The last housing of a painting robot's hollow wrist joins two axes, J5 and J6, that cross at 70°. It turns about J5 and carries the tool flange's bearing on J6.

- J5 hub: 115 mm across; its end face is the datum. The axes cross 29 mm beyond it. The hub has seven M4 threads on a 107 mm circle, at 0, ±36, ±72 and ±150° from the side away from the flange, and two 4 mm pins at ±115°.
- A fixed ring stands round the hub, its face 2 mm behind the datum. Its seal, 120 mm across, must be shielded from spray.
- J6 bearing: 70 × 86 × 8, its outer face 55 mm from the crossing. The ring over it has six M3 screws on a 102 mm circle.
- Inside, bevel gears up to 67.3 mm across meet in grease.
- Tool: 15 kg, 198 mm from the crossing. Peak torque about J5 95 N m.
- 400 a year.

Two bores meeting at 70° inside a rounded shell are natural for a casting and awkward to mill from solid. A356 is cast on its side round one bent core, then machined on each axis.

The cores are 80 mm along J5 and 76 mm along J6, which leaves over 4 mm round the gears. The barrel on J6 is 112 mm across, because the M3 threads on 102 mm must fit outside the 86.1 mm bearing seat.

On J5 a recess 1.5 mm deep centres the housing on the hub. The flange there is 126 mm across and runs 0.5 mm off the fixed ring, so it covers the seal.

Seven M4 screws hold 7 × 3.9 kN × 0.15 × 53.5 mm = 220 N m by friction, over twice the peak. Two of them lie under the barrel and are reached through the J6 bore. Two M5 plugs let grease in and out.

The part in CadQuery (millimetres):

```python
"""Outer wrist housing. z runs along J5 from where J4, the axis before it, crosses it.
The hub's end face is at z = 71; J6 crosses at z = 100 and runs out toward -x."""

import math
import cadquery as cq

WRIST_ANGLE = 70
WRIST_OFFSET = 100  # along J5, from J4 to J6
RING_6_FROM, RING_6_CIRCLE = 55, 102
HAND_CORES = (80, 76)
HAND_PLUG, PLUG_BOSS_D = (0, 57.5, 30), 22
HAND_OUTLET = 30  # along J6
HAND_FLANGE = (126, 69.5, 80)  # along J5
HAND_NECK_D, HAND_BALL_D, HAND_BALL_AT, HAND_BARREL_D, HAND_CREASE, HAND_CREASE_AT = 94, 98, (4, 0, 3), 112, 30, -10
HAND_CIRCLE, HAND_SCREWS = 107, (-72, -36, 0, 36, 72)
HAND_INNER_SCREWS, HAND_PINS, HAND_PIN, HAND_SCREW_SEAT = (-150, 150), (-115, 115), (4, 10), 78
BEARING_OUTER, BEARING_WIDTH = 86, 8  # slim crossed roller bearing 70 x 86 x 8
HUB_D, HUB_END = 115, 71
LEAD_IN = 0.5
SEAT_PLAY = 0.1
SCREW_CLEARANCE, SCREW_COUNTERBORE = 4.5, 8  # M4
RING_THREAD, RING_TAP_DRILL, RING_TAPPED, RING_DRILLED = 3, 2.5, 7, 8
PLUG_THREAD, PLUG_DEPTH = 5, 20
DRILL_POINT = 140


def polar(radius, angle):
    return radius * math.cos(math.radians(angle)), radius * math.sin(math.radians(angle))


def bolt_circle(d, angles):
    return [polar(d / 2, angle) for angle in angles]


def drill_point(d):
    return d / 2 / math.tan(math.radians(DRILL_POINT / 2))


def turned(points):
    """A closed run of (radius, z), revolved about Z."""
    return cq.Workplane("XZ").polyline(points).close().revolve(360, (0, 0, 0), (0, 1, 0))


def rod(d, start, end):
    return cq.Workplane("XY", origin=(0, 0, start)).circle(d / 2).extrude(end - start)


def rods(points, d, start, end):
    return cq.Workplane("XY", origin=(0, 0, start)).pushPoints(points).circle(d / 2).extrude(end - start)


def j6_in_j5(shape):
    return shape.rotate((0, 0, 0), (0, 1, 0), -WRIST_ANGLE).translate((0, 0, WRIST_OFFSET))


def hand_body():
    barrel = rod(HAND_BARREL_D, -HAND_BARREL_D / 2, RING_6_FROM)
    for draft in (2, -2):
        barrel = barrel.intersect(
            cq.Workplane("XY")
            .box(400, 400, 200, centered=(True, True, False))
            .rotate((0, 0, 0), (1, 0, 0), draft)
            .rotate((0, 0, 0), (0, 1, 0), -HAND_CREASE)
            .translate((0, 0, HAND_CREASE_AT))
        )
    ball = cq.Workplane("XY").sphere(HAND_BALL_D / 2).rotate((0, 0, 0), (0, 0, 1), 180).translate(HAND_BALL_AT)
    x, y, z = HAND_PLUG
    boss = cq.Solid.makeCone(PLUG_BOSS_D / 2 + 1, PLUG_BOSS_D / 2, 6, cq.Vector(x, y - 6, z), cq.Vector(0, 1, 0))
    barrel = barrel.union(ball).union(boss)

    d, start, end = HAND_FLANGE
    flange = turned([(0, start - 1), (d / 2, start - 1), (d / 2, end - 1), (HAND_NECK_D / 2, end + 2),
                     (HAND_NECK_D / 2, WRIST_OFFSET), (0, WRIST_OFFSET)])
    above = cq.Workplane("XY", origin=(0, 0, start)).rect(400, 400).extrude(300)
    return j6_in_j5(barrel).union(flange).intersect(above)


def hand_room():
    return (
        cq.Workplane("XY", origin=(0, 0, WRIST_OFFSET))
        .sphere(40.5)
        .union(rod(HAND_CORES[0], HAND_FLANGE[1] - 12, WRIST_OFFSET))
        .union(j6_in_j5(rod(HAND_CORES[1], 0, RING_6_FROM + 1)))
    )


def hand_recess():
    r, z = (HUB_D + SEAT_PLAY) / 2, HAND_FLANGE[1]
    return turned([(0, z), (r + LEAD_IN, z), (r, z + LEAD_IN), (r, HUB_END), (0, HUB_END)])


def hand_seat():
    r, z = (BEARING_OUTER + SEAT_PLAY) / 2, RING_6_FROM
    return j6_in_j5(turned([(0, z), (r + LEAD_IN, z), (r, z - LEAD_IN), (r, z - BEARING_WIDTH),
                            (40.5, z - BEARING_WIDTH), (40.5, z - 15), (0, z - 15)]))


def hand_holes():
    """The two inner screws are reached through the bore of J6."""
    top = HAND_FLANGE[2] + 2
    cutters = [
        # hub screws
        rods(bolt_circle(HAND_CIRCLE, HAND_SCREWS + HAND_INNER_SCREWS), SCREW_CLEARANCE, HUB_END - 0.5, top + 0.5),
        # screw seats
        rods(bolt_circle(HAND_CIRCLE, HAND_SCREWS), SCREW_COUNTERBORE, HAND_SCREW_SEAT, top + 0.5),
        rods(bolt_circle(HAND_CIRCLE, HAND_INNER_SCREWS), SCREW_COUNTERBORE, HAND_SCREW_SEAT, WRIST_OFFSET + 0.5),
    ]

    # spring pins
    r, end = HAND_PIN[0] / 2, HUB_END + HAND_PIN[1] / 2 + 0.5
    pin = turned([(0, HUB_END - 0.5), (r, HUB_END - 0.5), (r, end), (0, end + drill_point(HAND_PIN[0]))])
    cutters += [pin.translate((x, y, 0)) for x, y in bolt_circle(HAND_CIRCLE, HAND_PINS)]

    # ring screws
    z = RING_6_FROM
    tap = turned([(0, z + 0.5), (RING_THREAD / 2, z + 0.5), (RING_THREAD / 2, z - RING_TAPPED),
                  (RING_TAP_DRILL / 2, z - RING_TAPPED), (RING_TAP_DRILL / 2, z - RING_DRILLED),
                  (0, z - RING_DRILLED - drill_point(RING_TAP_DRILL))])
    cutters += [j6_in_j5(tap.translate((x, y, 0))) for x, y in bolt_circle(RING_6_CIRCLE, range(30, 390, 60))]

    # grease plugs
    x, y, z = HAND_PLUG
    plug = cq.Workplane("XZ", origin=(x, y + 0.5, z)).circle(PLUG_THREAD / 2).extrude(PLUG_DEPTH + 1)
    outlet = (
        cq.Workplane("YZ", origin=(HAND_BARREL_D / 2 - PLUG_DEPTH - 0.5, 0, HAND_OUTLET))
        .circle(PLUG_THREAD / 2)
        .extrude(PLUG_DEPTH + 1)
    )
    return cutters + [j6_in_j5(plug), j6_in_j5(outlet)]


part = hand_body().cut(hand_room()).cut(hand_recess()).cut(hand_seat())
for hole in hand_holes():
    part = part.cut(hole)

result = part
```
